- First segment of a posable finger; it must be light and pleasant to touch, and stay where it is put.
- Datum: centre of the hinge that carries it; z toward the fingertip, x the hinge axis, −y the palm side.
- Carrying ball: radius 8.8, on a flat face 4.5 behind its centre. The segment bends toward the palm by 0 to 80°.
- That face ends about 10 from the ball's centre on the palm side. The hinge axis is parallel to this edge on the index finger; on the little finger it is turned by 18°, so that the finger bends toward the thumb's side.
- A tongue 3 thick is glued into the segment and turns in the ball. Its end slopes from z = 10.9 at y = −4 to z = 15.6 at y = 7.7.
- Next hinge at z = 29, also 0 to 80°: a tongue 3 thick, radius 7.7, whose heel lands 3.65 behind the hinge, on a steel pin Ø2.5 × 14 that must sit fast here. The next segment's cup has a radius of 8.5.
- Neighbouring fingers lie 22 away.
- About 0.3 N m of hinge friction.
- 10 a year.

Low weight and touch lead to wood, and the shape is round but for its slots, so it is turned from cherry and then hollowed and slotted on the mill. At 18.4 mm diameter it leaves room beside the next finger.

The near end is a cup of 9 mm radius, 0.2 mm clear of the ball. The friction then comes from the tongue on its pin and not from wood that swells. A 45° cut on the palm side crosses the axis at z = 5.5 and makes room for the bend. The little finger, whose hinge is turned, sets this place: a cut at z = 4.1 is enough for the index finger, but on the little finger its edge would meet the edge of the palm at about 77°, 3° short of the full bend. At z = 5.5 it clears the palm there by about 0.3 mm at 80°.

The tongue's mortise is 3.1 mm wide, and its sloped floor matches the tongue's end. The far end is a ball of 8.3 mm radius, 0.2 mm smaller than the next cup. Its slot is 3.2 mm wide and goes 3.7 mm behind the hinge, where the tongue's heel lands. The pin hole is 2.4 mm, so the pin is tight in the ball. About 9 mm of solid wood stays between mortise and slot.

CAD program (FreeCAD, mm):

```python
"""Short base segment."""

import math
import FreeCAD as App
import Part
from FreeCAD import Vector

PIN_GRIP = 0.1
WOOD_EDGE = 0.8
SHOULDER, SLOT_FLOOR, RIM_LAND, CUP_PLAY = 4, 3.7, 0.8, 0.2
SLOT_W = 3.2
MORTISE_W = 3.1
MORTISE_Z = 12.5
MORTISE_SLOPE = 0.4
FINGER_PIN = (2.5, 14)
KNUCKLE_R, MIDDLE_BALL_R = 8.8, 8.3


def ball_cuts(z):
    """Slot and pin hole of the ball whose centre is at z."""
    slot = Part.makeBox(SLOT_W, 30, 20, Vector(-SLOT_W / 2, -15, z - SLOT_FLOOR))
    pin = Part.makeCylinder((FINGER_PIN[0] - PIN_GRIP) / 2, 30, Vector(-15, 0, z), Vector(1, 0, 0))
    return [slot, pin]


def rim_z(radius, seat):
    """Where a segment's cup ends, leaving a land at its rim."""
    return math.sqrt((seat + CUP_PLAY) ** 2 - (radius - RIM_LAND) ** 2)


def side_prism(points, width):
    """Prism of a (y, z) outline, centred on x = 0."""
    corners = [Vector(-width / 2, y, z) for y, z in points]
    return Part.Face(Part.makePolygon(corners + corners[:1])).extrude(Vector(width, 0, 0))


radius, length, seat, ball, relief = 9.2, 29, KNUCKLE_R, MIDDLE_BALL_R, 5.5
rim = rim_z(radius, seat)

cup = seat + CUP_PLAY
half_angle = math.asin((radius - RIM_LAND) / cup) / 2
cup_top = Vector(0, 0, cup)
cup_mid = Vector(cup * math.sin(half_angle), 0, cup * math.cos(half_angle))
cup_rim = Vector(radius - RIM_LAND, 0, rim)
neck = Vector(math.sqrt(ball**2 - SHOULDER**2), 0, length - SHOULDER)
ball_top = Vector(0, 0, length + ball)

outline = [
    cup_rim,
    Vector(radius, 0, rim),
    Vector(radius, 0, neck.z - WOOD_EDGE),
    Vector(radius - WOOD_EDGE, 0, neck.z),
    neck,
]
edges = [Part.Arc(cup_top, cup_mid, cup_rim).toShape()]
edges += [Part.LineSegment(a, b).toShape() for a, b in zip(outline, outline[1:])]
edges.append(Part.Arc(neck, Vector(ball, 0, length), ball_top).toShape())
edges.append(Part.LineSegment(ball_top, cup_top).toShape())
piece = Part.Face(Part.Wire(edges)).revolve(Vector(0, 0, 0), Vector(0, 0, 1), 360)

# relief on the palm side
piece = piece.cut(side_prism([(-30, -30), (relief + 30, -30), (-30, relief + 30)], 40))

# mortise for the tongue
mortise = side_prism(
    [(-15, 0), (15, 0), (15, MORTISE_Z + 15 * MORTISE_SLOPE), (-15, MORTISE_Z - 15 * MORTISE_SLOPE)],
    MORTISE_W,
)
piece = piece.cut(mortise)

for tool in ball_cuts(length):
    piece = piece.cut(tool)

result = piece
Part.show(result)
```
